Design the earthing point for a powder-coated steel box that hangs outdoors on a line pole. Each box has one on the outside of its rear wall, for the pole's earth lead, and one on the inside, for a 25 mm² strap to the mechanism.

- Wall: 2.5 mm mild steel. It must not be pierced, as the box is sealed.
- Outside: M12 x 25 bolt, 5.5 mm of washers, a lug up to 3 mm thick with a 13 mm hole.
- Inside: M12 x 20 bolt, 1 mm washer, lug 2.5 mm thick and 22 mm wide.
- Tightening: about 40 N·m.

The contact face has to stay bare and clean for the life of the box. We need 1,200 a year.

A bare face in the weather rules out plain steel, and paint under the lug would insulate it. I use a stainless cylinder, welded to the wall and masked while the box is coated. 304L has little carbon, so the weld keeps its resistance to rust.

It is turned from bar, 28 mm across and 22 mm high, with an M12 thread along its axis. The wall closes the back of the hole and stays whole. The outer bolt enters by 16.5 to 19.5 mm, depending on the lug, and the inner one by 16.5 mm. Both have well over one diameter of thread and stop short of the wall.

The end face is wider than the 22 mm lug. With a 3 mm fillet weld all round, 2.1 mm thick at the throat, 40 N·m gives 40,000 / (14 x 88 x 2.1) = 15 N/mm² in the weld, so the wall won't tear as the bolt is tightened.

The part in OpenSCAD (millimetres):

```openscad
// Earth boss.

$fn = 96;

EARTH_D = 28;
EARTH_H = 22;

// A turned piece from z = 0. Both ends are chamfered.
module turned(d, h, bore, edge = 0.5) {
    rotate_extrude()
        polygon([
            [bore / 2, 0],
            [d / 2 - edge, 0],
            [d / 2, edge],
            [d / 2, h - edge],
            [d / 2 - edge, h],
            [bore / 2, h]
        ]);
}

turned(EARTH_D, EARTH_H, bore = 12);
```
